- Joins a lighter's barrel, ceramic insulator and tip shroud, and carries the spark's return current between them.
- Datum: barrel axis is z, zero at the handle's base.
- Barrel: ø9 steel tube with a 0.4 wall, end at z 230.5, ø3.2 hole at the back at z 227.
- Insulator: a ø7.8 skirt that starts inside the barrel at z 225, a cone from ø8.4 at z 230.95 to ø8.9 at z 231.95, then ø8.9 up to a shoulder at z 235.75, its edge chamfered 0.6; above it a ø7.2 neck. Ceramic: no press fit.
- Shroud: bore ø9.7, slipped over from the tip. Its foot must stand at z 230.75, which sets the spark gap, and is then closed inward to ø8.8.
- Load: 20 N sideways at z 252.
- Visible, near a flame, outdoors.
- Quantity: 2,000,000 a year.

One thin cup can hold all three neighbours if it is shaped after it is slipped on. I draw it from 0.25 mm DC01 steel, which forms well, and chrome plate it against rust.

It is ø9.6 outside and 22 mm long, with 0.1 mm of play on the barrel. Then a neck is rolled in, 0.4 mm deep. Its inside lies on the barrel's end; its outside is the ledge at z 230.75 for the shroud's foot. Above the neck the wall slopes out again and supports the insulator's cone, while the lip round the ø7.4 top hole holds its shoulder. So the ceramic is caught without a tight fit.

A band near the foot is rolled down 0.05 mm to take out the play, and a dent in the barrel's hole stops turning and pulling off.

At the neck the tip load gives 20 x 21.25 = 425 N·mm over 14 mm³, or 30 MPa, as in a straight tube. The pull must also cross the neck's 0.4 mm step, which bends the thin wall. Shared between the wall above and below, that is 30 x 0.25 x 0.4 / 2 = 1.5 N·mm per mm of girth over 0.25² / 6 = 0.0104 mm², or 144 MPa. Together they make about 175 MPa, which holds: DC01 yields at some 300 MPa or more once drawing has hardened it.

CAD program (CadQuery, mm):

```python
"""Sleeve."""

from math import radians, tan
import cadquery as cq

KEY_Z = 117
KEY_D = 3
WAND_D, WAND_WALL, WAND_Z, SLIP = 9, 0.4, (113.5, 230.5), 0.1
SLEEVE_T, SLEEVE_R, LIP_D, NECK_DEPTH, NECK_SLOPE = 0.25, 0.9, 7.4, 0.4, 4
SLEEVE_D, SLEEVE_Z, UPPER_KEY_Z = WAND_D + SLIP + 2 * SLEEVE_T, (214, 236), sum(WAND_Z) - KEY_Z
SHROUD_Z = (WAND_Z[1] + SLEEVE_T, 252)


def pin(at, d, near, far, draft):
    """A round feature at (x, z), from near to far in front of the barrel's axis, toward -y; draft widens it on the way."""
    length = far - near
    return cq.Workplane(obj=cq.Solid.makeCone(
        d / 2, d / 2 + length * tan(radians(draft)), length,
        cq.Vector(at[0], -near, at[1]), cq.Vector(0, -1, 0),
    ))


def cup(diameter, radius, foot, top, inset=0, rolled=((0, 0),)):
    """The form of a drawn cup that is open below, inset from its outside; rolled: how far its wall lies in, at heights above the foot."""
    r = diameter / 2 - inset
    wall = [(r - depth, foot + height) for depth, height in rolled]
    return (
        cq.Workplane("XZ")
        .polyline([(0, foot), *wall, (r, top - inset), (0, top - inset)])
        .close()
        .revolve(360, (0, 0, 0), (0, 1, 0))
        .edges(">Z")
        .fillet(radius - inset)
    )


def sleeve_form(inset, crimped):
    """A band at its foot grips the barrel. The neck lies on the barrel's end, seats the shroud, and holds the insulator up against the lip."""
    ledge, grip = SHROUD_Z[0] - SLEEVE_Z[0], SLIP / 2
    band = [(0, 0), (grip, 0.6), (grip, 2), (0, 2.4)]
    neck = [(0, ledge - inset), (NECK_DEPTH + inset / NECK_SLOPE, ledge - inset), (0, ledge + NECK_DEPTH * NECK_SLOPE)]
    return cup(SLEEVE_D, SLEEVE_R, *SLEEVE_Z, inset, band + neck if crimped else [(0, 0)])


crimped = True

lip_hole = cq.Workplane("XY", origin=(0, 0, SLEEVE_Z[0])).circle(LIP_D / 2).extrude(SLEEVE_Z[1] - SLEEVE_Z[0])
part = sleeve_form(0, crimped).cut(sleeve_form(SLEEVE_T, crimped)).cut(lip_hole)

if crimped:  # a dent at the back is driven into the barrel's hole
    floor = WAND_D / 2 - WAND_WALL
    dent = pin((0, UPPER_KEY_Z), KEY_D + 2 * SLEEVE_T, -5, -floor, -25).intersect(sleeve_form(0, crimped))
    part = part.union(dent).cut(pin((0, UPPER_KEY_Z), KEY_D, -5, -floor - SLEEVE_T, -25))

result = part
```
